Please design the cross beam of a bench router's gantry. The carriage, with router about 9 kg, runs along its front. The datum is the beam's lower front edge.

Two 15 mm profile rails lie on the front face at 10 and 70 mm height, each with 25 M4 screws at 60 mm pitch. Belt clamps (M4) sit on top, 10 mm behind the front. A cable tray (M5) hangs on the rear face at 30 mm height, and terminals (M3) at 10 mm. End plates stand 1,500 mm apart and must hold the beam against twisting. The cutter is up to 118 mm below the datum and 151 mm ahead of it, and sees 60 N in any horizontal direction. Deflection matters more than strength. The whole machine must stay light enough for two people. 200 a year.

The cutter hangs well below and ahead of the beam, so it is twisted as well as bent. A closed hollow section resists both for little weight.

I choose a 40 x 80 mm slot profile on a 20 mm grid, extruded in 6063-T6. Its slots fall at 10, 30, 50 and 70 mm height, so rails, tray and terminals all hold on T-nuts, and 50 rail screws need no drilled holes. The 80 mm height takes both rails.

The beam is sawn to 1,500 mm. All eight core holes are tapped M5, 15 mm deep at each end, so the end plates grip the whole section against twist.

Horizontal bending is the weak side. A solid bar of this outline on free ends would give 0.14 mm at mid-span under 60 N. The hollow one has a second moment of about 164,000 mm4 against 427,000, so it gives 0.37 mm, and twist adds to that at the cutter. The clamped ends and steel rails help, but this has to be measured.

The part in CadQuery (millimetres):

```python
"""Gantry beam, drawn from its left end: z runs along it, x to the rear and y up.

The origin is the middle of the section, so the datum, the lower front edge, lies at x = -20, y = -40.
"""

import cadquery as cq

TAP_DRILL = {2: 1.6, 3: 2.5, 4: 3.3, 5: 4.2}
GRID = 20
SLOT_MOUTH, SLOT_LIP, SLOT_INSIDE, SLOT_SIDE, SLOT_DEPTH = 6.2, 1.6, 11, 3.3, 6
SLOT_FLOOR = SLOT_INSIDE - 2 * (SLOT_DEPTH - SLOT_SIDE)
PROFILE_WALL, PROFILE_CORNER = 1.8, 1.5
PORT_TAP = 15  # M5 in the core holes
SIDE_X = 712  # from the machine's middle to that of each beam on which the gantry runs
SIDE_FACE = SIDE_X + GRID / 2
BLOCK_H = 28
BEAM_HALF = SIDE_FACE + BLOCK_H

nx = 2
ny = 4
length = 2 * BEAM_HALF


def cells(n):
    """The middles of n cells in a row."""
    return [(k - (n - 1) / 2) * GRID for k in range(n)]


def symmetric(half):
    """A closed outline from its right half."""
    points = half + [(-u, v) for u, v in half[::-1]]
    return points + points[:1]


def around(between=False):
    """Places on all four sides, y inward: at the cells, or between them."""
    return [
        cq.Location((0, 0, 0), (0, 0, 1), 90 * quarter) * cq.Location((c, -m * GRID / 2, 0))
        for quarter, (n, m) in enumerate([(nx, ny), (ny, nx)] * 2)
        for c in cells(n - 1 if between else n)
    ]


slot = symmetric([
    (SLOT_MOUTH / 2, 0),
    (SLOT_MOUTH / 2, SLOT_LIP),
    (SLOT_INSIDE / 2, SLOT_LIP),
    (SLOT_INSIDE / 2, SLOT_SIDE),
    (SLOT_FLOOR / 2, SLOT_DEPTH),
])

core, rib = GRID / 2 - SLOT_DEPTH, GRID / 2 - SLOT_INSIDE / 2 - PROFILE_WALL
# the hollow between two cells, from the face inward
bay = symmetric([
    (rib, PROFILE_WALL),
    (rib, GRID / 2 - SLOT_FLOOR / 2 - SLOT_DEPTH + rib),
    (SLOT_DEPTH, GRID / 2 - SLOT_FLOOR / 2),
    (SLOT_DEPTH, GRID / 2 + core),
])
cores = [(x, y) for x in cells(nx) for y in cells(ny)]

section = (
    cq.Sketch()
    .rect(nx * GRID, ny * GRID)
    .vertices()
    .fillet(PROFILE_CORNER)
    .reset()
    .push(around())
    .polygon(slot, mode="s")
    .reset()
    .rect((nx - 1) * GRID - 2 * core, (ny - 1) * GRID - 2 * core, mode="s")
    .push(around(between=True))
    .polygon(bay, mode="s")
    .reset()
    .push(cores)
    .circle(TAP_DRILL[5] / 2, mode="s")
    .reset()
    .clean()
)

member = cq.Workplane("XY").placeSketch(section).extrude(length)

# taps in both ends
near = cq.Workplane("XY").pushPoints(cores).circle(5 / 2).extrude(PORT_TAP)
far = near.translate((0, 0, length - PORT_TAP))

result = member.cut(near).cut(far)
```
